A worm reducer with a hollow output drives a chain through a slip hub that sits beside it, and this shaft joins the two. The reducer's hollow shaft has a bore of 18 mm, is 78 mm long and has a 6 mm keyway. From its middle, the slip hub reaches from 70.4 to 103.4 mm on one side; it has a 20 mm bore, a 6 mm keyway and a grub screw. The chain runs 85 mm from the middle, on a pitch radius of 30.5 mm. The hub passes 14 N m at most. The shaft must stay put lengthwise and come out towards the hub's side for service. It works in a damp drive box. The yearly need is 200.

The gap between reducer and hub sets the form. A collar of 25 mm diameter fills it, 31.4 mm long, and gives a shoulder to each side. One rests on the end of the hollow shaft, the other locates the hub. At the far end a circlip in a 17 mm groove closes the reducer side, and once it is off the shaft draws out towards the hub.

The seats are turned 0.02 mm under 18 and 20 mm, so that both slide on. Each has a closed keyseat for a 25 mm key.

The chain pulls 14 / 0.0305 = 460 N, 46 mm outside the reducer's face. That is 21 N m on the 18 mm section, or 37 MPa. Stainless 304 carries this easily and won't rust fast in the bore. The shaft is turned from both ends, then the keyseats are milled.

CAD program (CadQuery, mm):

```python
"""Output shaft."""

import cadquery as cq

KEY_W = 6
KEY_L = 25
KEY_SUNK = 3.5
CLIP_SLOT = 1.3
CLIP_SUNK = 0.5
LEAD = 1  # lead-in chamfers
AXLE_D = 20
DRIVE_CHAIN_X = -150
SLIP_ENDS = (-18.4, 14.6)
MOTOR_X = -65
REDUCER_W = 78
OUT_D, OUT_COLLAR, OUT_FIT = 18, 25, 0.02
OUT_SHOULDER = DRIVE_CHAIN_X - MOTOR_X + SLIP_ENDS[1]
OUT_ENDS = (DRIVE_CHAIN_X - MOTOR_X + SLIP_ENDS[0] - 2, REDUCER_W / 2 + 5)
OUT_KEYS = ((0, OUT_D), (DRIVE_CHAIN_X - MOTOR_X + sum(SLIP_ENDS) / 2, AXLE_D))


def disc(d, z0, z1):
    """A cylinder on the z axis."""
    return cq.Workplane("XY", origin=(0, 0, z0)).circle(d / 2).extrude(z1 - z0)


def keyseat(z, d):
    """A closed DIN 6885 keyseat on the +x side of a shaft along z."""
    plane = cq.Plane(origin=(d / 2 - KEY_SUNK, 0, z), xDir=(0, 0, 1), normal=(1, 0, 0))
    return cq.Workplane(plane).slot2D(KEY_L, KEY_W).extrude(KEY_W)


def groove(d, z, width):
    return cq.Workplane("XY", origin=(0, 0, z)).circle(d).circle(d / 2).extrude(width)


shaft = (
    disc(AXLE_D - OUT_FIT, OUT_ENDS[0], OUT_SHOULDER)
    .union(disc(OUT_COLLAR, OUT_SHOULDER, -REDUCER_W / 2))
    .union(disc(OUT_D - OUT_FIT, -REDUCER_W / 2, OUT_ENDS[1]))
    .faces("<Z or >Z")
    .edges()
    .chamfer(LEAD)
    .cut(groove(OUT_D - 2 * CLIP_SUNK, REDUCER_W / 2, CLIP_SLOT))
)
for z, d in OUT_KEYS:
    shaft = shaft.cut(keyseat(z, d))

result = shaft
```
